This support carries the left end of a loose, perforated work shelf inside a parts washer's tub and stops the shelf from sliding right. The shelf's end is turned down 20 mm; that edge is 1.5 mm thick and 360 mm long, and stands 4.3 mm from the tub's left wall with its foot 119 mm above the floor. The wall offers a practically vertical flat, 300 mm long, and everything happens in splashing detergent; someone may put all 22 kg of work at this end, which brings 220 N, and 20,000 are needed a year.

A strip of 1.2 mm DC01 steel is bent into a step with an upturned lip. The shelf's edge stands on a seat 8.5 mm wide between the wall and the lip. That leaves room to drop the shelf in by hand, and less than 3 mm for it to slide right before it meets the lip. Without the lip, a shove would push the edge off the seat.

The lip is 12 mm high. It ends 8 mm under the shelf's flat underside, so the shelf rests on its edge and not on the lip.

Because the seat is narrow, the load has little leverage: 220 N at 8 mm over 60 mm³ is 29 MPa. A 22 mm side runs down the wall for spot welds, and the length of 250 mm stays within the wall's flat.

A progressive die makes both bends and parts the piece. It is powder coated with the tub.

CAD program (OpenSCAD, mm):

```openscad
// End ledge. The work shelf's turned-down left end stands on it, behind the lip.
// The wall is at y = 0 and the seat's top at z = 0; +y points to the tub's right.

$fn = 96;

STOUT = 1.2;
DRAFT = 1.5;
TAPER = tan(DRAFT);
END_PANEL = [305, 118, 22, 668, 2.9];  // the flat sunk in the tub's wall: length at its mouth, height, corner, level of its foot above the ground, depth at its top
LEDGE_W = 22;
END_LEDGE_L = 250;
END_LEDGE_W = 8.5;
END_LEDGE_LIP = 12;

END_PANEL_SLOPE = END_PANEL[4] / END_PANEL[1];

foot = LEDGE_W * (TAPER - END_PANEL_SLOPE);

function xy(p) = [p[0], p[1]];

// Unit normal on the left of the way from a to b.
function left(a, b) = let (d = (xy(b) - xy(a)) / norm(xy(b) - xy(a))) [-d[1], d[0]];

// Arc around a bend at p, between the normals m and n, on the face at depth s in the metal.
function bend(p, m, n, t, s) =
    let (
        turn = atan2(cross(m, n), m * n),
        depth = turn > 0 ? t + p[2] : -p[2],
        centre = xy(p) + (m + n) * depth / (1 + m * n),
        start = atan2(m[1], m[0]),
        steps = ceil($fn / 4)
    )
    [for (i = [0:steps])
        let (a = start + turn * i / steps)
        centre + (s - depth) * [cos(a), sin(a)]];

// One face of the sheet, at depth s in the metal.
function face(points, t, s) =
    let (last = len(points) - 1)
    concat(
        [xy(points[0]) + s * left(points[0], points[1])],
        [for (i = [1:last - 1])
            each bend(points[i], left(points[i - 1], points[i]), left(points[i], points[i + 1]), t, s)],
        [xy(points[last]) + s * left(points[last - 1], points[last])]
    );

// Section of bent sheet. One face follows the points [u, v, inside radius]; the metal lies on its left.
module strip(points, t) {
    near = face(points, t, 0);
    far = face(points, t, t);
    polygon(concat(near, [for (i = [len(far) - 1:-1:0]) far[i]]));
}

// A length of bent sheet along x.
module profile(points, t, length) {
    rotate([90, 0, 90])
        linear_extrude(height = length, center = true)
            strip(points, t);
}

profile([[END_LEDGE_W, END_LEDGE_LIP], [END_LEDGE_W, 0, STOUT], [0, 0, STOUT], [foot, -LEDGE_W]], STOUT, END_LEDGE_L);
```
